- Outer of two parallel plates, 36 apart, that carry a robot's track wheels and suspension inside the belt. Datum: ground below the hull's centre; (x, z), x rearward.
- Wheel hubs, 38 spigots: (−350, 88), (81, 297), each with three M5 on a 49 circle, one lowest; (−442, 217), sliding 5 forward, 20 back.
- M6 ends of cross-pieces: (−340, 202), (−340, 232), (320, 122), (345, 170); for each arm pivot at x = −210 and 35, z = 118, also at (x − 26.3, 143.9), (x + 76.7, 161.9), (x + 109, 234), (x + 131, 234).
- M6 side-plate spacers: (−266, 269), (−188, 186), (−75, 292), (−15, 268), (195, 165), (278, 197), (340, 110), (372, 170).
- Belt rail, M6: (171, 281), (335, 202).
- Cross bar, 31.75, passes free: (48, 175).
- M8 heads behind, 13 across: (−270, 172), (−150, 238), (−45, 238), (−45, 170), (220, 210), (298, 120). Tension spanner: (−309, 208).
- Roller cores rise to z = 130.
- Belt pull 725 N; mud. 80 a year.

Nearly everything here is a hole in one plane, so a flat plate is right. I laser cut it from 4.76 mm 6061-T6; the cross-pieces tie it to its partner and supply the stiffness. Only the hub seats are milled, because they set the wheels in line. Both faces are deburred, except round the rail's two holes, whose clinch nuts need the full edge to grip.

The front hub runs in a slot 38.2 mm high with 25 mm of travel, whose ends are its stops. The M8 screws behind sit on the other plate, so 16 mm holes let their heads and a key through. A 44 x 56 mm window admits the spanner. The cross bar's hole is 33 mm, 0.6 mm clear all round.

The lower edge rises to z = 144 in two arches over the rollers, leaving 14 mm above their cores. It comes down ahead of each to carry the arm's pivot. The rail's screws are driven from outside, where a loose nut behind the plate couldn't be held, so its two holes take clinch nuts. Five round windows save about 100 g.

The model, in CadQuery:

```python
"""Outer frame, lying flat: x and y here are the brief's x and z, from the same datum, and z is the thickness."""

import math
import cadquery as cq

PLATE = 4.76
CLEAR = {2.5: 2.9, 3: 3.4, 4: 4.5, 5: 5.5, 6: 6.6, 8: 9, 10: 11}  # clearance holes
CLINCH = {4: (5.4, 7.9, 2), 5: (6.4, 8.7, 2), 6: (8.7, 11, 4)}  # self-clinching nuts: hole, body, height
CROSS_BAR = (48, 175)
CROSS_BAR_D = 31.75
UPPER_IDLER = (-442, 217)
TOP_ROLLER, TOP_D = (81, 297), 114
BELT_CARCASS = 10
BELT_TREAD = 8
BELT_T = BELT_CARCASS + BELT_TREAD
LOWER_D = 140
SPROCKET_D = 160
LOWER_IDLER, SPROCKET = (-350, BELT_T + LOWER_D / 2), (440, BELT_T + SPROCKET_D / 2)
FRAME_T = PLATE
FRAME_OUTLINE = [(-479, 247, 29), (-479, 195, 29), (-372, 52, 30), (-330, 52, 30), (-292, 104, 20), (-252, 116, 20), (-230, 97, 15), (-190, 97, 15), (-173, 144, 10), (-8, 144, 10),
                 (15, 97, 15), (55, 97, 15), (72, 144, 10), (258, 144, 15), (285, 100, 15), (352, 96, 8), (358, 135, 40), (387, 168, 8), (382, 190, 8), (100, 329, 30), (55, 329, 25), (20, 290, 30),
                 (-45, 285, 20), (-75, 306, 12), (-105, 280, 20), (-235, 271, 20), (-268, 283, 12), (-318, 247, 20)]  # x, z, radius
FRAME_WINDOWS = [(-205, 228, 44), (-88, 188, 40), (5, 222, 52), (108, 210, 50), (300, 162, 40)]  # x, z, diameter
FRAME_POSTS = [(320, 122), (345, 170)]  # they tie the plates together under the side plate's tail
STANDOFFS = [(-270, 172), (-150, 238), (-45, 238), (-45, 170)]
SPACERS = [(-266, 269), (-188, 186), (-75, 292), (-15, 268), (195, 165), (278, 197), (340, 110), (372, 170)]
RAIL_FROM = 58
RAIL_L = 242
RAIL_GAP = 5
RAIL_SCREW_IN = 30
RAIL_SCREW_DOWN = 27
RAIL_SCREWS = (RAIL_SCREW_IN, RAIL_L - RAIL_SCREW_IN)
HUB_SPIGOT_D = 38
HUB_CIRCLE = 49
SLIDE_BACK = 20
SLIDE_OUT = 5
SLIDE_PLAY = 0.2
BRIDGE_AT = 102
BRIDGE_HOLES = 30
SPANNER_WINDOW = ((133, -9), 44, 56)
ARM_PIVOTS = (-210, 35)
ARM_Z = 118
ARM_L = 120
ARM_HALF = 14
ARM_DROOP, ARM_SWING = 4, 14  # down and up from the ride height
STOP_D = 20
REBOUND_AT = -28
BUMP_AT = 85
SPRING_FITTED = 95
SPRING_BLOCK = (38, 14)
SPRING_BLOCK_HOLES = 22
CHAIN_C, CHAIN_SLOPE = 196, 27
REDUCER = (SPROCKET[0] - CHAIN_C * math.cos(math.radians(CHAIN_SLOPE)), SPROCKET[1] + CHAIN_C * math.sin(math.radians(CHAIN_SLOPE)))
CASE_TIES = [(-51, 0), (60, -45)]


def polar(r, angle, centre=(0, 0)):
    return centre[0] + r * math.cos(math.radians(angle)), centre[1] + r * math.sin(math.radians(angle))


def circle_of(d, count, start=0, centre=(0, 0)):
    return [polar(d / 2, start + k * 360 / count, centre) for k in range(count)]


def on_case(point):
    """A point of the chain case in side view."""
    return polar(point[1], 90 - CHAIN_SLOPE, polar(point[0], -CHAIN_SLOPE, REDUCER))


def run_outward(a, r, b, q):
    """The outward direction of the belt's run from the wheel at a, of radius r, to the wheel at b, of radius q."""
    return math.degrees(math.atan2(b[1] - a[1], b[0] - a[0]) + math.acos((r - q) / math.dist(a, b)))


RAIL_WAY = run_outward(TOP_ROLLER, TOP_D / 2, SPROCKET, SPROCKET_D / 2)
RAIL_HOLES = [polar(RAIL_FROM + u, RAIL_WAY - 90, polar(TOP_D / 2 - RAIL_GAP - RAIL_SCREW_DOWN, RAIL_WAY, TOP_ROLLER)) for u in RAIL_SCREWS]
BRIDGE_X = UPPER_IDLER[0] + BRIDGE_AT
BRIDGE_SCREWS = [(BRIDGE_X, UPPER_IDLER[1] + v * BRIDGE_HOLES / 2) for v in (-1, 1)]
SPRING_Z = ARM_Z + ARM_HALF


def hub_screws(centre):
    return circle_of(HUB_CIRCLE, 3, 30, centre)


def arm_pins(x):
    """The pivot of the arm at x, its rebound stop and its bump stop."""
    pivot, off = (x, ARM_Z), ARM_HALF + STOP_D / 2
    return [pivot] + [polar(off, 90 + angle, polar(at, angle, pivot)) for at, angle in ((REBOUND_AT, -ARM_DROOP), (BUMP_AT, ARM_SWING))]


def spring_block_screws(x):
    return [(x + ARM_L + u * SPRING_BLOCK_HOLES / 2, SPRING_Z + SPRING_FITTED + SPRING_BLOCK[1] / 2) for u in (-1, 1)]


def outline(points):
    """A sketch through (x, y, corner radius)."""
    corners = [p[:2] for p in points]
    shape = cq.Sketch().polygon(corners + corners[:1])
    for x, y, r in points:
        shape = shape.reset().vertices(cq.selectors.NearestToPointSelector((x, y, 0))).fillet(r)
    return shape.reset()


spanner_window = (
    cq.Workplane("XY")
    .center(UPPER_IDLER[0] + SPANNER_WINDOW[0][0], UPPER_IDLER[1] + SPANNER_WINDOW[0][1])
    .rect(*SPANNER_WINDOW[1:])
    .extrude(FRAME_T)
    .edges("|Z")
    .fillet(6)
)

plate = (
    cq.Workplane("XY")
    .placeSketch(outline(FRAME_OUTLINE))
    .extrude(FRAME_T)
    .pushPoints([LOWER_IDLER, TOP_ROLLER])
    .circle(HUB_SPIGOT_D / 2)
    .cutThruAll()
    .pushPoints(hub_screws(LOWER_IDLER) + hub_screws(TOP_ROLLER))
    .circle(CLEAR[5] / 2)
    .cutThruAll()
    .pushPoints([(UPPER_IDLER[0] + (SLIDE_BACK - SLIDE_OUT) / 2, UPPER_IDLER[1])])
    .slot2D(SLIDE_BACK + SLIDE_OUT + HUB_SPIGOT_D + SLIDE_PLAY, HUB_SPIGOT_D + SLIDE_PLAY)
    .cutThruAll()
    .pushPoints(BRIDGE_SCREWS + FRAME_POSTS + [p for x in ARM_PIVOTS for p in arm_pins(x) + spring_block_screws(x)])
    .circle(CLEAR[6] / 2)
    .cutThruAll()
    .pushPoints([CROSS_BAR])
    .circle((CROSS_BAR_D + 1.25) / 2)
    .cutThruAll()
    .pushPoints(STANDOFFS + [on_case(p) for p in CASE_TIES])
    .circle(16 / 2)
    .cutThruAll()
)

for x, z, d in FRAME_WINDOWS:
    plate = plate.pushPoints([(x, z)]).circle(d / 2).cutThruAll()

plate = (
    plate.pushPoints(SPACERS)
    .circle(CLEAR[6] / 2)
    .cutThruAll()
    .pushPoints(RAIL_HOLES)
    .circle(CLINCH[6][0] / 2)
    .cutThruAll()
    .cut(spanner_window)
)

result = plate
```
